Children lay a toy car's gears and motor into this tray, then close it with an upper half.

Positions from the centre shaft axis and mid-plane, x forward, y to the right, z up:
- joint face: z = 8.2 ahead of x = 6.8, falling to z = 0 at x = 3.6;
- centre shaft, 3.35 mm over its corners, in two eyelets, 4.1 mm outside, flanges seated at y = ±11.5; gears of 10.4 mm radius;
- cross pin 3 x 28 mm at x = 10.1, z = 8.2, with gears of up to 10 mm radius;
- motor along z = 8.2, 20 mm can with flats 15 mm apart top and bottom, x = 21.9 to 41.9, a 6 mm boss on its rear end, out to x = 20.3, tags on its front end, out to x = 43.2, two 0.9 mm leads;
- upper half's bosses, 5.7 mm, for 3 x 12 mm screws with 5.7 mm heads, at (23.3, ±16) ending at z = 2.5, and (-7.7, -10.3) ending at z = -0.8;
- levers with 5.8 mm bores on the shaft axis, out to y = ±27;
- a 3 mm screw at (34, -15), which rises through both halves into the car's frame.

In the car the front dips 20.3 degrees. Nothing may then hang more than 17.3 mm below the shaft. Frame rails stand at y = ±25, 11.7 mm or more from the shaft axis. Make 50,000 a year.

Ground clearance shapes this half. With the front dipped 20.3 degrees, the bottom of the motor's nose is the lowest point. A 1.2 mm wall and 0.15 mm of play under the can put it 15.2 mm below the shaft, inside the 17.3 mm allowed. Behind the motor, a round keel follows the gears at 11 mm inside radius, 0.6 mm clear of them.

It is moulded in ABS and parted on the stepped joint. Shaft, pin and eyelet seats are half bores open at the top, so the child only lays things in.

The screws come from below, in 6.2 mm wells with 2 mm floors. Each upper boss drops 0.8 mm into a recess, which lines up the halves before the screws bite.

The nose also encloses the motor's tags. A notch in the joint, 0.8 mm high over both halves, pinches the 0.9 mm leads and takes their pull. Half-round stubs carry the levers. Beside the motor, a 2 mm ear takes the screw to the frame. Each side wing also has a low round boss.

The model, in CadQuery:

```python
"""Lower case. The origin is the brief's, but x runs backward here: forward is -x."""

from math import acos, atan2, cos, degrees, hypot, radians, sin, sqrt, tan
import cadquery as cq

DRAFT = 0.8
SLOPE = tan(radians(DRAFT))
EYELET_D = 4.1
EYELET_L = 3.5
EYELET_LIP = 0.3
EYELET_SEAT = EYELET_D - 0.06  # a light fit that leaves the bore round
SCREW_HOLE = 3.2
BOSS_D = 6
LEAD_D = 0.9
GEAR_SPAN = 13
MOTOR_Z = 8.2
PIN_X = -sqrt(GEAR_SPAN**2 - MOTOR_Z**2)
CASE_Y, CASE_R, CASE_TOP, CASE_WALL, KEEL_X = 15, 12.5, 15.5, 1.5, -18.5
WING_Y, WING_FROM, WING_TO, WING_BOTTOM = 23, -30.3, -11.5, -3
SEAM_FROM, SEAM_TO = -6.8, -3.6  # the seam steps down here, from the motor's axis to the centre shaft's
BARREL_WALL, MOTOR_PLAY, NOSE_TAPER, LEAD_ROOM, BULKHEAD_Y = 1.2, 0.15, 0.5, 1.9, 9
CLAMP_RIB_Y, CLAMP_CRUSH = 4.5, 0.04  # the can is shut in with play all round; its flats key it, and four thin ribs give way to a large one
SEAT_Y = 11.5
TRUNNION_D = 5.6
TRUNNION_Y = 27.4
SHAFT_WAY = 3.7
CASE_SCREWS, WELL_D, WELL_FLOOR, DOWEL_H = [(-23.3, -16, 0.5), (-23.3, 16, 0.5), (7.7, -10.3, -2.8)], 6.2, 2, 0.8
TAIL_X, TAIL_Y, EAR_T = -34, -15, 2
BUTTON_X, BUTTON_Z, BUTTON_D = -25, -0.2, 3.6
BUTTON_Y = WING_Y + 0.05  # the round boss on each wing stands low enough to strip from the mould
MOTOR_D = 20
MOTOR_FLATS = 15
MOTOR_L = 20
MOTOR_BOSS_D = 6
MOTOR_X = PIN_X - 11.8
MOTOR_BACK = MOTOR_X - MOTOR_L
PIN_D = 3
PIN_L = 28


def polar(r, angle):
    return r * cos(radians(angle)), r * sin(radians(angle))


def outline(points, plane="XZ"):
    return cq.Workplane(plane).polyline(points).close()


def wall_of(side_view, section):
    """A drafted wall: its side view in x and z, limited by its section in y and z."""
    return side_view.extrude(60, both=True).intersect(outline(section, "YZ").extrude(120, both=True))


def post(x, y, diameter, root, tip):
    """A round boss or core pin that has this diameter at its tip and grows toward its root."""
    height = tip - root
    return cq.Workplane(obj=cq.Solid.makeCone(diameter / 2 + height * SLOPE, diameter / 2, height, pnt=cq.Vector(x, y, root)))


def block(x0, x1, y0, y1, root, tip):
    """A rectangular rib or pocket that has this size at its root and narrows toward its tip."""
    lean = abs(tip - root) * SLOPE
    length, width = abs(x1 - x0), abs(y1 - y0)
    return (
        cq.Workplane("XY", origin=((x0 + x1) / 2, (y0 + y1) / 2, root))
        .rect(length, width)
        .workplane(offset=tip - root)
        .rect(length - 2 * lean, width - 2 * lean)
        .loft(ruled=True)
    )


def rod(x, z, diameter, y0, y1):
    """A cylinder across the car."""
    return cq.Workplane("XZ", origin=(x, (y0 + y1) / 2, z)).circle(diameter / 2).extrude(abs(y1 - y0) / 2, both=True)


def seam_side():
    """All that lies below the seam."""
    return outline([(-90, MOTOR_Z), (SEAM_FROM, MOTOR_Z), (SEAM_TO, 0), (60, 0), (60, -60), (-90, -60)]).extrude(60, both=True)


def sides(half_width):
    """The section of a box of the lower half, which is widest at the seam."""
    tip = half_width - 30 * SLOPE
    return [(-half_width, MOTOR_Z), (half_width, MOTOR_Z), (tip, MOTOR_Z - 30), (-tip, MOTOR_Z - 30)]


def motor_section(x, more):
    """The motor's round can and its two flats, grown all round."""
    r, flat = MOTOR_D / 2 + more, MOTOR_FLATS / 2 + more
    y = sqrt(r**2 - flat**2)
    return (
        cq.Workplane("YZ", origin=(x, 0, MOTOR_Z))
        .moveTo(-y, -flat)
        .lineTo(y, -flat)
        .threePointArc((r, 0), (y, flat))
        .lineTo(-y, flat)
        .threePointArc((-r, 0), (-y, -flat))
        .close()
        .val()
    )


def ends(x0, x1, z0, z1):
    """The side view of a box that is longest at the height of the motor's axis."""
    up, down = (z1 - MOTOR_Z) * SLOPE, (MOTOR_Z - z0) * SLOPE
    return outline([(x0, MOTOR_Z), (x0 + down, z0), (x1 - down, z0), (x1, MOTOR_Z), (x1 - up, z1), (x0 + up, z1)])


def case_shell(depth):
    """Gear room with its round keel, wings, and the motor's barrel with its bevelled nose:
    the outside at depth 0, the room within at depth 1."""
    less, thin = depth * CASE_WALL, depth * BARREL_WALL
    r, top, keel = CASE_R - less, CASE_TOP - less, (KEEL_X + 0.3 * less, WING_BOTTOM + less)
    tangent = degrees(atan2(keel[1], keel[0]) + acos(r / hypot(*keel)))
    room = (
        cq.Workplane("XZ")
        .moveTo(*polar(r, tangent))
        .threePointArc(polar(r, tangent / 2), (r, 0))
        .lineTo(r - 0.15, top - 5)
        .lineTo(r - 1.8, top - 3)
        .lineTo(SEAM_TO, top)
        .lineTo(keel[0], top)
        .lineTo(*keel)
        .close()
    )
    more, bevel = MOTOR_PLAY + BARREL_WALL - thin, MOTOR_BACK + depth * NOSE_TAPER
    nose, face = MOTOR_BACK - LEAD_ROOM - BARREL_WALL + thin, MOTOR_X + 2 * MOTOR_PLAY + CASE_WALL - less
    sections = [motor_section(x, grown) for x, grown in ((nose, more - bevel + nose), (bevel, more), (face, more))]
    barrel = cq.Workplane(obj=cq.Solid.makeLoft(sections, True)).intersect(
        ends(nose, face, -CASE_R, 2 * CASE_R).extrude(CASE_Y, both=True)
    )
    wings = ends(WING_FROM + less, WING_TO - less, WING_BOTTOM + less, top)
    return wall_of(room, sides(CASE_Y - less)).union(wall_of(wings, sides(WING_Y - less))).union(barrel)


def case_half():
    """The lower half's shell, shaft seats, the bulkhead for the motor's boss, the ribs that steady its can, trunnions and tail ear."""
    far, flat = -20, MOTOR_Z - MOTOR_FLATS / 2
    room = case_shell(1)
    for side in (-1, 1):
        for x0, x1, seam in ((WING_TO - CASE_WALL - 0.6, SEAM_FROM, MOTOR_Z), (SEAM_TO, 5, 0)):
            room = room.cut(block(x0, x1, side * (SEAT_Y - abs(far - seam) * SLOPE), side * (CASE_Y + 1), far, seam))
    lean = abs(far - MOTOR_Z) * SLOPE
    room = room.cut(block(MOTOR_X + MOTOR_PLAY - lean, MOTOR_X + CASE_WALL - 0.1 + lean, -BULKHEAD_Y, BULKHEAD_Y, far, MOTOR_Z))
    for y in (-CLAMP_RIB_Y, CLAMP_RIB_Y):
        room = room.cut(block(MOTOR_BACK + 3, WING_FROM - 1, y - 0.4, y + 0.4, flat - 1, flat + CLAMP_CRUSH))

    ear = (
        cq.Workplane("XY", origin=(TAIL_X + 1, TAIL_Y + 1, MOTOR_Z))
        .rect(BOSS_D + 3, BOSS_D + 3)
        .extrude(-EAR_T)
        .edges("|Z")
        .fillet(3)
    )
    half = (
        case_shell(0)
        .union(rod(0, 0, TRUNNION_D, -TRUNNION_Y, TRUNNION_Y))
        .union(ear)
        .cut(room)
        .intersect(seam_side())
        .cut(rod(0, 0, SHAFT_WAY, -TRUNNION_Y, TRUNNION_Y))
        .cut(rod(0, 0, EYELET_SEAT, EYELET_LIP - EYELET_L - SEAT_Y, SEAT_Y + EYELET_L - EYELET_LIP))
        .cut(rod(PIN_X, MOTOR_Z, PIN_D + 0.04, -PIN_L / 2 - 0.05, PIN_L / 2 + 0.05))
        .cut(cq.Workplane("YZ", origin=(MOTOR_X + 1, 0, MOTOR_Z)).circle(MOTOR_BOSS_D / 2 + 0.03).extrude(1.5, both=True))
    )
    # The motor's two leads leave side by side through this notch, which pinches them; its tags stay inside
    notch = cq.Workplane("XY", origin=(MOTOR_BACK - LEAD_ROOM / 2, -MOTOR_D / 2, MOTOR_Z)).box(2 * LEAD_D, 6, LEAD_D - 0.1)
    screw_hole = cq.Workplane("XY", origin=(TAIL_X, TAIL_Y, MOTOR_Z)).circle(SCREW_HOLE / 2).extrude(EAR_T, both=True)
    return half.cut(notch).cut(screw_hole)


case = case_half()
for x, y, head in CASE_SCREWS:
    joint = head + WELL_FLOOR
    case = case.union(post(x, y, WELL_D + 2.2, -CASE_R, joint + DOWEL_H).intersect(case_shell(0.6)))
    if x > 0:
        case = case.union(block(x, CASE_R, y, -CASE_Y, 0, -CASE_R).intersect(case_shell(0.6)))
    top = cq.Workplane("XY", origin=(x, y, joint + DOWEL_H))
    case = (
        case.cut(post(x, y, WELL_D, -CASE_R - 2, head))
        .cut(top.circle(BOSS_D / 2 - 0.05).extrude(DOWEL_H, both=True))
        .cut(top.circle(SCREW_HOLE / 2).extrude(2 * WELL_FLOOR, both=True))
    )
for side in (-1, 1):
    case = case.union(rod(BUTTON_X, BUTTON_Z, BUTTON_D, side * (WING_Y - CASE_WALL / 2), side * BUTTON_Y))

result = case
```
